The yoke carries a drone's camera head and rolls it 30 degrees each way. From the middle of the tilt axis (x across, y up, z forward), the head is 21 mm wide, 21.8 over its thrust collars, and sweeps a radius of 14.1 mm behind the axis. Its two journals, 5.6 mm across and keyed by a slot of 2.4 mm along their rear, belong to caps of 16.2 mm that seat at x = ±17.3. A roll servo lies behind: its face is at z = -24, its 3 mm D-shaft, whose flat lies 1 mm above its axis, stands 3.3 proud on the z axis and takes an M1.6 screw from the front. Round the shaft a plain bearing, 8.2 mm outside, reaches forward to z = -17.5; its bore is 5.75 mm at the servo and widens forward by 0.6 degrees a side. The ears of the servo's mount reach forward to z = -20.6. The camera's lead, with a plug of 8.6 x 1.1 mm, and three thin servo wires pass through the left journal and on to the rear. The servo gives 20 mN m at most; 60,000 yokes are needed a year.

With 20 mN m at most, the yoke needs little strength but low mass, so it is a thin ABS moulding, hollow from behind.

Two drums of 16.2 mm stand 22.2 apart and take the head between them. The bar behind has its face at z = -14.6, which leaves 0.5 mm to the swinging head. Two slides hollow the drums from the sides, and the caps close them. The holes are keyed, so a cap cannot turn under the tilt servo's torque. On the left a slot of 9.6 x 1.6 mm across the hole lets the camera's plug through, and the leads then run inside the hollow arm.

A 5.6 mm hub on the back is the roll journal and also the socket for the servo's shaft, so once the hub has moved by its play of 0.075 mm a side, the bearing takes the side loads and spares the servo. The hollow bar lets the bearing reach inside it, which keeps the gimbal short. A round arch rises over the bar.

The model, in build123d:

```python
"""Yoke. The origin is the middle of the tilt axis. TILT_Y and ROLL_FACE are places along the drone, measured rearward; only their difference counts here."""

import math
from build123d import *

WALL = 1.2
THIN = 1.0
CORE_DRAFT = 0.6
TILT_Y = -76
OUTPUT_D, OUTPUT_FLAT, OUTPUT_LONG, JOURNAL_D = 3, 1, 3.3, 5.6
DRUM_D = 16.2
DRUM_IN = 11.1
DRUM_OUT = 17.3
LEAD_SLOT, PLUG_SLOT = 2.4, (9.6, 1.6)
YOKE_HIGH, YOKE_BAR, YOKE_BACK, ARCH_R = 14.4, -14.6, -20, 11.2
ROLL_FACE = -52


def slope(degrees):
    return math.tan(math.radians(degrees))


def oblong(wide, long, r, x=0, y=0):
    return [(x + i * wide / 2, y + j * long / 2, r) for i, j in ((1, -1), (1, 1), (-1, 1), (-1, -1))]


def outline(corners, z=0, inset=0):
    """The closed line through corners (x, y, radius) at height z, moved inward by inset."""
    points = [Vector(x, y, z) for x, y, _ in corners]
    way = math.copysign(1, sum(a.cross(b).Z for a, b in zip(points, points[1:] + points[:1])))
    edges, ends = [], []
    for k, (point, corner) in enumerate(zip(points, corners)):
        come, go = (point - points[k - 1]).normalized(), (points[(k + 1) % len(points)] - point).normalized()
        turn = math.atan2(come.cross(go).Z, come.dot(go)) * way
        inward = Vector(0, 0, way).cross(come + go).normalized()
        point = point + inward * (inset / math.cos(turn / 2))
        r = math.copysign(max(corner[2] - math.copysign(1, turn) * inset, 0.1), turn) if corner[2] else 0
        reach = r * math.tan(turn / 2)
        ends.append((point - come * reach, point + inward * (r / math.cos(turn / 2) - r), point + go * reach, r))
    for (start, middle, end, r), after in zip(ends, ends[1:] + ends[:1]):
        edges += [Edge.make_three_point_arc(start, middle, end)] if r else []
        edges.append(Edge.make_line(end, after[0]))
    return Wire(edges)


def taper(corners, z0, z1, angle=CORE_DRAFT, inset=0, true_at=None):
    """A drafted prism that narrows from z0 to z1; the plan holds at z0, or at true_at."""
    rate = slope(angle) / math.copysign(1, z1 - z0)
    at = z0 if true_at is None else true_at
    return Solid.make_loft([outline(corners, z, inset + (z - at) * rate) for z in sorted((z0, z1))], ruled=True)


def prism(corners, z0, z1, inset=0):
    return Solid.extrude(Face(outline(corners, z0, inset)), (0, 0, z1 - z0))


def post(x, y, z0, z1, d, angle=CORE_DRAFT):
    """A round boss or core pin, d across at z0, that narrows toward z1."""
    plane = Plane((x, y, z0), z_dir=(0, 0, z1 - z0))
    if not angle:
        return Solid.make_cylinder(d / 2, abs(z1 - z0), plane)
    return Solid.make_cone(d / 2, d / 2 - abs(z1 - z0) * slope(angle), abs(z1 - z0), plane)


def boss(x, y, tip, root, d):
    """A boss that is d across at its tip, and grows toward its root."""
    return post(x, y, tip, root, d, -CORE_DRAFT)


def across(points, half=60):
    """A side view (y, z), drawn out along x."""
    return Solid.extrude(Face(Wire.make_polygon([(-half, y, z) for y, z in points])), (2 * half, 0, 0))


def fuse(first, *others):
    return first.fuse(*others).clean().solid()


def d_bore(z0, z1, play=0.05):
    """The servo's output shaft with its flat toward +y, or the socket for it."""
    return (post(0, 0, z0, z1, OUTPUT_D + 2 * play, 0.5 if play else 0) - taper(oblong(6, 4, 0, y=OUTPUT_FLAT + play + 2), z0, z1, -0.5 if play else 0)).solid()


def yoke_gap():
    """The room of the head between the yoke's arms."""
    return taper(oblong(2 * DRUM_IN, 60, 0), YOKE_BAR, 30, -CORE_DRAFT, true_at=0)


def drum_pocket(side):
    """A drum's hollow, and the keyed hole for its cap's journal. On the left a slot across the hole passes the camera's plug."""
    hole = post(0, 0, DRUM_IN - 0.4, DRUM_OUT, JOURNAL_D + 0.1, 0) - prism(oblong(LEAD_SLOT - 0.1, 3, 0, y=-OUTPUT_D / 2 - 1.8), 0, DRUM_OUT)
    if side > 0:
        hole += prism(oblong(*PLUG_SLOT, 0.5), DRUM_IN - 0.4, DRUM_OUT)
    return Plane((0, 0, 0), x_dir=(0, side, 0), z_dir=(side, 0, 0)) * fuse(post(0, 0, DRUM_OUT + 1, DRUM_IN + WALL, DRUM_D - 2 * THIN, CORE_DRAFT), hole.solid())


def yoke_recess():
    return boss(0, 0, TILT_Y - ROLL_FACE + OUTPUT_LONG + THIN, YOKE_BAR + 1, 3.4)


half, hub_end = DRUM_OUT - 0.3, TILT_Y - ROLL_FACE + 0.1
def frame(inset, back):
    bar = taper(oblong(2 * half, YOKE_HIGH, 1.4), 0, back, 1 if not inset else -CORE_DRAFT, inset + (0.45 if inset else 0))
    arch = post(0, 0, YOKE_BAR - inset, back, 2 * (ARCH_R - inset) - (0.3 if inset else 0),
                1 if not inset else -CORE_DRAFT) & prism(oblong(40, 20, 0, y=10 + 4), 0, back)
    return fuse(bar, arch.solid())
with BuildPart() as yoke:
    add(frame(0, YOKE_BACK))
    add(Plane.YZ * post(0, 0, -DRUM_OUT, DRUM_OUT, DRUM_D, 0))
    add(yoke_gap(), mode=Mode.SUBTRACT)
    # Hollow from behind: the leads run through the left arm
    add(frame(THIN + 0.1, YOKE_BACK - 1) - taper(oblong(2 * (DRUM_IN + WALL), 60, 0), 1, YOKE_BAR - THIN, CORE_DRAFT, true_at=0), mode=Mode.SUBTRACT)
    bevel = [(DRUM_IN, YOKE_BACK), (19, YOKE_BACK + 7.5), (19, YOKE_BACK - 1), (DRUM_IN, YOKE_BACK - 1)]
    add([Rot(90, 0, 0) * prism([(side * x, z, 0) for x, z in bevel], -10, 10) for side in (1, -1)], mode=Mode.SUBTRACT)
    add([drum_pocket(1), drum_pocket(-1)], mode=Mode.SUBTRACT)
    add(across([(0, DRUM_D / 2 - 0.12), (0.3, DRUM_D / 2 + 0.1), (-0.3, DRUM_D / 2 + 0.1)]), mode=Mode.SUBTRACT)  # a V groove, 0.12 deep, along the drums' front
    # The hub is the roll journal, and takes the servo's shaft
    add(boss(0, 0, hub_end, YOKE_BAR - THIN / 2, JOURNAL_D))
    add([d_bore(hub_end, hub_end - 0.1 + OUTPUT_LONG), yoke_recess(), post(0, 0, hub_end, YOKE_BAR, 1.8, 0)], mode=Mode.SUBTRACT)

result = yoke.part
```
